Two upright columns guide the sliding gear housing of a pipe cutting carriage and carry its top plate. Each stands in a 16 mm socket, 13 mm deep, whose 5 mm floor has a 9 mm hole open from below. Measured from that floor, the underside of an 8 mm steel plate lies at 186 mm, with a 12.3 mm hole on the column's axis. Bronze sleeves of 16.1 mm bore slide on the column between 94 and 186 mm. In use it takes 500 N of compression from the plate and 7 N m of bending from the housing. Spatter, grit and rain reach it. The yearly need is 2,000.

Sleeves and socket both call for a 16 mm column, so I make it 15.95 mm over its whole sliding length, with no step for the sleeves to catch on. Bending gives 7,000 / 398 = 18 MPa, so stiffness and surface decide here, not strength. C45, turned and chromed, gives the bronze a hard, smooth track that does not rust.

At 186 mm the column steps down to a 12 mm stud. The shoulder sets the plate's height and takes the 500 N. The stud is 23 mm long, enough for plate, washer and a full M12 nut, and its thread starts 1 mm inside the plate so that the nut can clamp. The foot has an M8 thread 18 mm deep, for a screw through the socket's floor. Both ends undo with ordinary tools, so a scored column can be replaced.

CAD program (build123d, mm):

```python
"""Column. z = 0 stands in the base."""

import math
from build123d import *

PITCHES = {3: 0.5, 4: 0.7, 5: 0.8, 6: 1, 8: 1.25, 10: 1.5, 12: 1.75, 16: 2}
RUN = 0.05  # a running or sliding fit, taken off the shaft
EDGE = 0.5  # lead-in chamfer
COLUMN_D = 16
COLUMN_FOOT = 14
COLUMN_SCREW = 8
COLUMN_TAP = 18
COLUMN_STUD = 12
COLUMN_STUD_L = 23
PLATE_Z = 200


def half_section(*corners):
    """Half of a turned piece about Z, from corners (diameter, z); a third number chamfers that corner."""
    with BuildSketch(Plane.XZ) as half:
        Polygon(*[(c[0] / 2, c[1]) for c in corners], align=None)
        for c in corners:
            if len(c) > 2:
                chamfer(half.vertices().sort_by_distance((c[0] / 2, c[1], 0))[0], c[2])
    return half.sketch


def point(d):
    """Length of a 118 degree drill's point."""
    return d / 2 / math.tan(math.radians(59))


def core(d, pitch=None):
    """The tap drill."""
    return round(d - (pitch or PITCHES[d]) + 0.001, 1)


class Drilled(BasePartObject):
    """A hole from z = 0 down, with its drill's point or a flat floor, and a lead-in at its mouth."""

    def __init__(self, d, depth, flat=False, lead=0.0):
        mouth = [(d + 2 * lead, 0), (d, -lead)] if lead else [(d, 0)]
        outline = [(0, 0), *mouth, (d, -depth), (0, -depth - (0 if flat else point(d)))]
        face = Face(Wire.make_polygon([(a / 2, 0, z) for a, z in outline]))
        super().__init__(Solid.revolve(face, 360, Axis.Z), mode=Mode.SUBTRACT)


def tapped(d, depth):
    """A blind tapped hole, drilled three pitches deeper than its thread."""
    Drilled(d, depth, flat=True)
    Drilled(core(d), depth + 3 * PITCHES[d])


def on(origin, normal, x_dir=None):
    return Locations(Plane(origin=origin, x_dir=x_dir, z_dir=normal))


COLUMN_L = PLATE_Z - COLUMN_FOOT

with BuildPart() as column:
    revolve(half_section((0, 0), (COLUMN_D - RUN, 0, 1), (COLUMN_D - RUN, COLUMN_L, EDGE), (COLUMN_STUD, COLUMN_L), (COLUMN_STUD, COLUMN_L + COLUMN_STUD_L, 1.2),
                         (0, COLUMN_L + COLUMN_STUD_L)), Axis.Z)
    with on((0, 0, 0), (0, 0, -1)):
        tapped(COLUMN_SCREW, COLUMN_TAP)

result = column.part
```
